One carrier under a steel deck holds the lid lock of a centrifuge together, 2,000 a year, and must shift 2.5 mm either way along y to set the lock's gap. From the spindle's axis and the bench, the deck's underside is at 196 with M4 studs at x 95 and 125, y 123; a bolt 3 thick slides 6 mm along x at y 99, height 186, with its nose guided near x 143 and its tail's underside at 176; and its solenoid has M3 threads at x 92 and 108, height 182, in a face at y 109. Two microswitches with M2 screws 9.5 apart sit outside x 144 at height 166 and under the tail near x 136, and a hard pull on the lid tips the tail down with about 120 N near x 126.

Solenoid, bolt and switches must keep their places to each other while the whole lock is adjusted, so they share one piece of folded 2 mm galvanised sheet.

An upright wall takes the solenoid. Its top turns over into a flange under the deck, with slots that allow the 2.5 mm each way. At the end a leg turns off, stands against the deck and guides the nose in a slot 3.6 wide, 0.3 mm clear on each side. The first switch is screwed to this leg.

Below, a shelf 13.5 wide carries the tail with 0.1 mm of play, and the second switch hangs under it. The 120 N acts about 11 mm from the wall's middle: 120 × 11 / 9 = 147 MPa at the bend. It also presses on the shelf's edge, 6.75 mm off the middle of its width, and this twist adds 120 × 6.75 / (0.306 × 13.5 × 2²) = 49 MPa of shear: about 170 MPa together. That can reach yield for this sheet, so the shelf needs a pull test. The switch threads are cut straight into the sheet.

The model, in build123d:

```python
"""Lock bracket. A wall for the solenoid, a flange under the deck, a shelf under the bolt's tail, and a leg that stands against the deck and guides its nose."""

from build123d import *

top_z = 202
wall = 3
deck_t = 3
deck_z = top_z - wall
lock_y = 99
lock_z = 186
guide_x = 142
solenoid_x = 115
bolt_low = -4
tail_low = -10
bolt_play = 0.1
finger_x = 125
lock_shift = 2.5
lock_studs, solenoid_screws, switch_screws, switch_z = [(95, 123), (125, 123)], (92, 108), (-7, 2.5), 166
shelf_z = lock_z + tail_low - bolt_play - 1
switch_places = [Pos(guide_x + 2, lock_y, switch_z), Pos(finger_x + 11, lock_y + 0.7, shelf_z - 7.4) * Rot(0, -90, 0)]
switch_bolts = [place * Pos(x, y, 0) * Rot(0, turn, 0) for place, x, turn in zip(switch_places, (6.4, 0), (90, -90)) for y in switch_screws]
UP = (Align.CENTER, Align.CENTER, Align.MIN)
CUT = Mode.SUBTRACT


def block(x0, x1, y0, y1, z0, z1):
    return Solid.make_box(x1 - x0, y1 - y0, z1 - z0, Plane((x0, y0, z0)))


def rod(at, way, d, length):
    return Solid.make_cylinder(d / 2, length, Plane(at, z_dir=way))


def bent(points, t, radii=None):
    """The section of a bent sheet along its middle line; the inside radius is one thickness unless given."""
    with BuildSketch() as s:
        with BuildLine():
            FilletPolyline(*points, radius=[r + t / 2 for r in radii or [t] * (len(points) - 2)])
        trace(line_width=t)
    return s.sketch


def ring(outer, inner, high):
    with BuildPart() as p:
        Cylinder(outer / 2, high, align=UP)
        Hole(inner / 2)
    return p.part


back, top, left, shelf = lock_y + 11, deck_z - deck_t - 1, solenoid_x - 30, shelf_z
with BuildPart() as p:
    add([block(left, guide_x - 2, back - 1, back + 1, shelf + 3, top - 3), block(left, solenoid_x + 2, back - 1, back + 1, shelf - 1, lock_z)])
    with Locations((guide_x - 2, back - 3, shelf + 3)):
        add(ring(8, 4, top - shelf - 6) & block(0, 4, 0, 4, 0, top))
    add([block(guide_x, guide_x + 2, lock_y, back - 3, shelf + 3, top - 3), block(guide_x, guide_x + 2, lock_y - 13, back - 5, switch_z - 6, top + 1)])
    with BuildSketch(Plane.YZ.offset(left)):
        add(bent([(back, lock_z), (back, top), (lock_studs[0][1] + 9, top)], 2))
    extrude(amount=48)
    with BuildSketch(Plane.YZ.offset(finger_x + 1)):
        add(bent([(back, lock_z), (back, shelf), (lock_y - 11, shelf)], 2))
    extrude(amount=13.5)
    add(block(guide_x, guide_x + 2, lock_y - 1.8, lock_y + 1.8, lock_z + bolt_low - bolt_play, top + 1), mode=CUT)
    with BuildSketch(Plane.XY.offset(top)), Locations(lock_studs):
        SlotCenterToCenter(2 * lock_shift, 4.3, rotation=90)
    extrude(amount=1, both=True, mode=CUT)
    add([rod((x, back - 1, lock_z - 4), (0, 1, 0), 3.4, 2) for x in solenoid_screws], mode=CUT)
    add([place * rod((0, 0, -6.4), (0, 0, -1), 2, 2) for place in switch_bolts], mode=CUT)

result = p.part
```
